- A handhold on the side of a pallet truck's tiller head, one for each hand; 400 a year.
- Datum: the head's steel plate, u along it from its lower end, y from its middle line. The plate is 72 wide and 226 long.
- The handhold is fixed on the plate's upper face.
- Keep clear of cover screw bosses, 11 across, at u = 70 and 135, y = 24, and of a switch from u = 204 on.
- A plastic shell covers the head out to about y = 56. A gloved hand must fit between it and the handhold.
- Stay within y = 200, so the tiller clears the truck's posts at full swing.
- Worst load: a 300 N shove on its outer part.

A hand wants something round and about 25 thick, and a closed loop also shields the knuckles from posts and racking. I bend it from 25 x 2 tube in S235.

The tube leaves the plate at u = 25, runs out to y = 165, turns along the head and comes back at a slant to u = 188. Both ends lie on the plate for more than 20, which gives each a good weld. They pass either side of the screw bosses and stop short of the switch. From the shell to the tube there is about 96 of room for a glove. The outside reaches 177.5, inside the limit.

All three straights lie in one plane, and both bends have the same radius of 40, so one bending tool makes the piece. Turned over, it serves the other hand.

If one leg took the whole 300 N, 129 from the plate's edge, it would see 50 MPa.

CAD program (build123d, mm):

```python
"""Grip."""

from build123d import *

GRIP_D, GRIP_WALL, GRIP_R = 25, 2, 40
GRIP_PATH = [(25, 6, 0), (25, 165, 0), (147, 165, 0), (188, 14, 0)]


def round_section(d, wall):
    with BuildSketch() as flat:
        Circle(d / 2)
        Circle(d / 2 - wall, mode=Mode.SUBTRACT)
    return flat.sketch


path = GRIP_PATH
radius = GRIP_R
section = round_section(GRIP_D, GRIP_WALL)

with BuildPart() as tube:
    with BuildLine() as line:
        FilletPolyline(*path, radius=radius)
    way = Vector(path[1]) - Vector(path[0])
    sweep(Plane(path[0], x_dir=(0, 0, 1), z_dir=way) * section, line.wire())

result = tube.part
```
